This part travels with the clamp of a bench tester and keeps clippings out of the deck slot through which the clamp's 40 mm long riser passes. From the clamp's middle, x along the pull and y across, the slot spans x -23 to 68 mm at home, x -68 to 23 mm at full travel, and y -57.5 to 19.5 mm; between the riser's top, 0.8 mm above the deck, and the clamp run M4 screws at (±15, -26), (±15, -15) and (±10, 10), 3 mm dowels at (±15, -32) and (±6, 6), and a 5 mm pin at (0, -50). At home a 16 mm wide arm, standing 2.5 mm out of the deck, ends at x -78 mm under a 60 mm turret, its axis at x -88 mm and its underside 5 mm up; moving gaps must be 25 mm or too narrow for fingers, and 300 are needed yearly.

To keep the slot shut over 45 mm of travel, the plate must be longer than the slot. At 169 x 115.5 mm it still laps the ends by 14 mm toward the turret, 7 mm at its notch, and 19 mm at the other end. Along the +y side, an edge at y 20.5 mm would lap by only 1 mm, and fine strands could creep under. So that edge lies at y 33.5 mm, to lap by 14 mm there too.

It is 1.5 mm sheet, which leaves 2.7 mm below the turret, too little for a finger. At full travel, though, its edge stands 21 mm from the turret. That misses the 25 mm asked for, and a fingertip could be pinched on the way back. Trimming the plate can't cure this: to stay 25 mm from the turret at home it would have to end at x -33 mm, which bares 35 mm of the slot at full travel. So the designer of the tester's controller is asked to let it return only while its start button is held, at no more than 200 mm/min, and to stop it at once on release; the 21 mm then take 6 s to close. The gap itself stays short of the 25 mm, and the plate mustn't be used until the controller works that way.

A notch, 20 mm wide and 7 mm deep, clears the arm by 2 mm at the sides and 3 mm at the end. The dowels pass through 3.4 mm holes, so they don't press on the sheet when the jaws are loaded.

Leaned on, the end toward the turret meets the deck after 0.8 mm, at 1.5 × 200,000 × 1.5 × 0.8 / 62² = 94 MPa, and springs back. The 304 is laser-cut, and brushed steel has no paint for clippings to scratch.

CAD program (CadQuery, mm):

```python
"""Cover plate."""

import cadquery as cq

CLEAR = {3: 3.4, 4: 4.5, 5: 5.5, 6: 6.6, 8: 9}  # ISO 273 medium
SHEET = 1.5
COVER_X, COVER_Y, COVER_R = (-82, 87), (-82, 33.5), 2  # laps the deck's slot on every side
COVER_NOTCH = (7, 20)  # clears the arm at home
PIVOT_Y = -64
BODY_SCREWS = [(x, y) for x in (-15, 15) for y in (-26, -15)]
BODY_DOWELS, FIXED_DOWELS = [(-15, -32), (15, -32)], [(-6, 6), (6, 6)]  # they lead the clamping force through the riser
FIXED_SCREWS = [(-10, 10), (10, 10)]
CAM_PIN_R = 14
CAM_PIN_AT = (0, PIVOT_Y + CAM_PIN_R)

notch = (
    cq.Workplane("XY", origin=(COVER_X[0], 0, 0))
    .box(2 * COVER_NOTCH[0], COVER_NOTCH[1], SHEET, centered=(True, True, False))
    .edges("|Z")
    .fillet(COVER_R)
)

plate = (
    cq.Workplane("XY", origin=(sum(COVER_X) / 2, sum(COVER_Y) / 2, 0))
    .box(COVER_X[1] - COVER_X[0], COVER_Y[1] - COVER_Y[0], SHEET, centered=(True, True, False))
    .edges("|Z")
    .fillet(COVER_R)
    .cut(notch)
    .faces(">Z")
    .workplane(origin=(0, 0, 0))
    .pushPoints(BODY_SCREWS + FIXED_SCREWS)
    .hole(CLEAR[4])
    .pushPoints(BODY_DOWELS + FIXED_DOWELS)
    .hole(CLEAR[3])
    .pushPoints([CAM_PIN_AT])
    .hole(CLEAR[5])
)

result = plate
```
